A coil spring lifts each floor wheel of a trolley, and its fixed end hooks over a 6 mm steel pin held by two of these lugs, one on each side of the spring. Take the pin's axis as datum. The lug must stand on the top of a 50 mm square steel tube; that top lies 15 mm below the pin, its front face is 23 mm behind the pin, and its corners are rounded to 4.5 mm. The spring pulls to the rear with at most 90 N, shared by the two lugs. 1,200 are needed a year, for use in rain and dirt.

The pin hangs in front of the tube, so the lug is a small bracket that reaches forward from a foot. With 45 N on it strength hardly matters: where it leaves the foot it is 15 mm high, and 45 N on a 7.5 mm lever gives about 2 MPa. I choose 4 mm S235 plate because it welds to a tube without burning through and needs no bending.

The foot is 25 mm long and starts 5 mm behind the tube's front face, just past the rounded corner, so the whole weld lies on flat metal. Ahead of it the lower edge rises and stays clear of the tube.

The hole is 6.3 mm, which lets the pin slip through both lugs before it is welded. The nose is rounded to 7 mm. One laser-cut outline serves all four places, and it is powder coated with the weldment.

CAD program (FreeCAD, mm):

```python
"""Spring lug. Two of them stand on the cross member, and carry the pin that the spring is hooked on."""

import math

import FreeCAD as App
import Part
from FreeCAD import Vector

LIFT = 25  # from the floor to the rubber lugs of the trolley's tracks, while it stands on its wheels
LUG_H = 9  # height of those rubber lugs, not of this part
BACK = 5
DEEP = 5
BEAM = 50
STRIP_T = 5
PLATE_T = 4
CROSS_Y = -175
ARM_BLOCK = 32
ARM_PIN = (13, 40, 6)
SPRING_WIRE = 1.8
SPRING_FITTED = 110
CORD_Z = LIFT + LUG_H + BACK
BEAM_Z = CORD_Z + DEEP + STRIP_T + BEAM / 2
ARM_PIVOT = (CROSS_Y + (BEAM + ARM_BLOCK) / 2, BEAM_Z)
SPRING_Z, PIN_IN_HOOK = ARM_PIVOT[1] + ARM_PIN[1], (ARM_PIN[2] + SPRING_WIRE) / 2
SPRING_Y = [ARM_PIVOT[0] + ARM_PIN[0] + PIN_IN_HOOK - back for back in (SPRING_FITTED, 0)]
SPRING_ANCHOR = (SPRING_Y[0] + PIN_IN_HOOK, SPRING_Z)


def outline(*corners):
    """A polygon of corners (x, y) or (x, y, radius)."""
    points = [Vector(c[0], c[1], 0) for c in corners]
    bends = []
    for i, corner in enumerate(corners):
        p = points[i]
        if len(corner) == 2:
            bends.append([p])
            continue
        radius = corner[2]
        to_last = (points[i - 1] - p).normalize()
        to_next = (points[(i + 1) % len(points)] - p).normalize()
        half = to_last.getAngle(to_next) / 2
        reach = radius / math.tan(half)
        middle = p + (to_last + to_next).normalize() * (radius / math.sin(half) - radius)
        bends.append([p + to_last * reach, middle, p + to_next * reach])
    edges = []
    for i, bend in enumerate(bends):
        edges.append(Part.LineSegment(bends[i - 1][-1], bend[0]).toShape())
        if len(bend) == 3:
            edges.append(Part.Arc(*bend).toShape())
    return Part.Face(Part.Wire(edges))


root, foot = BEAM_Z + BEAM / 2 - SPRING_Z, CROSS_Y - SPRING_ANCHOR[0]
lug = outline((-8, -8, 7), (foot - 20, root), (foot + 5, root), (foot + 5, root + 8, 4), (-8, 10, 7))
lug = lug.extrude(Vector(0, 0, PLATE_T))
lug = lug.cut(Part.makeCylinder((ARM_PIN[2] + 0.3) / 2, PLATE_T))

result = lug
Part.show(result)
```
